A wall-mounted car charger gets its mains through a rubber-sheathed cable, 16.5 mm across, that enters from below through a gland. Inside, the sheath lies in a cradle on the case floor. We need the part that presses it into that cradle, so that a pull or twist on the cable never reaches the screwed lugs beyond.

Take the cable's axis at the cradle's middle as zero, with z toward the front. The cradle is a trough of 7.75 mm radius about that axis. Beside it stand two bosses, 7.5 mm across, at x = ±14.5 mm, with their tops at z = -2.5 mm. They take 3.5 x 16 thread-forming screws with 6.6 mm heads, driven from the front. Along the cable, the sheath ends 7 mm above zero and the gland 11.8 mm below.

The unsheathed mains cores start right beside it, so the part must insulate and be self-extinguishing to V-0. Volume is 20,000 a year.

A half-round arch with two flat feet does this job. It is moulded in PA6-GF30 V0, which insulates, meets the flame rating and is stiff enough to hold the sheath under two screws.

The bore is 15.5 mm, so with the feet level with the cable's axis the 16.5 mm sheath is squeezed by 1 mm. The feet are then still 2.5 mm above the bosses. The screws therefore pull against rubber, not against a hard stop, and can be drawn further on a thinner sheath.

The saddle is 8 mm wide along the cable, which leaves 3 mm of sheath beyond it, so its edge doesn't bear on the cores. Arch and feet are both 2.8 mm thick, for even cooling. The screw holes are 3.9 mm, and the heads clear the arch by 1 mm.

The mould parts at the feet, and its core rises into the open arch, so no slide is needed. The outer sides have 1° of draft.

The model, in CadQuery:

```python
"""Cable saddle."""

import cadquery as cq

SADDLE_SPAN = 29
SADDLE_BORE = 15.5
SADDLE_W = 8
SADDLE_T = 2.8

# Arch and foot, wider than the saddle
profile = (
    cq.Workplane("XZ")
    .circle(SADDLE_BORE / 2 + SADDLE_T)
    .extrude(SADDLE_W, both=True)
    .union(
        cq.Workplane("XY").box(
            SADDLE_SPAN + 2 * SADDLE_W, 2 * SADDLE_W, SADDLE_T, centered=(True, True, False)
        )
    )
)

bore = cq.Workplane("XZ").circle(SADDLE_BORE / 2).extrude(SADDLE_W, both=True)

screw_holes = (
    cq.Workplane("XY")
    .pushPoints([(-SADDLE_SPAN / 2, 0), (SADDLE_SPAN / 2, 0)])
    .circle(3.9 / 2)
    .extrude(SADDLE_T)
)

# Drafted slot outline, trimmed to the profile
result = (
    cq.Workplane("XY")
    .slot2D(SADDLE_SPAN + SADDLE_W, SADDLE_W)
    .extrude(SADDLE_BORE, taper=1)
    .intersect(profile)
    .cut(bore)
    .cut(screw_holes)
)
```
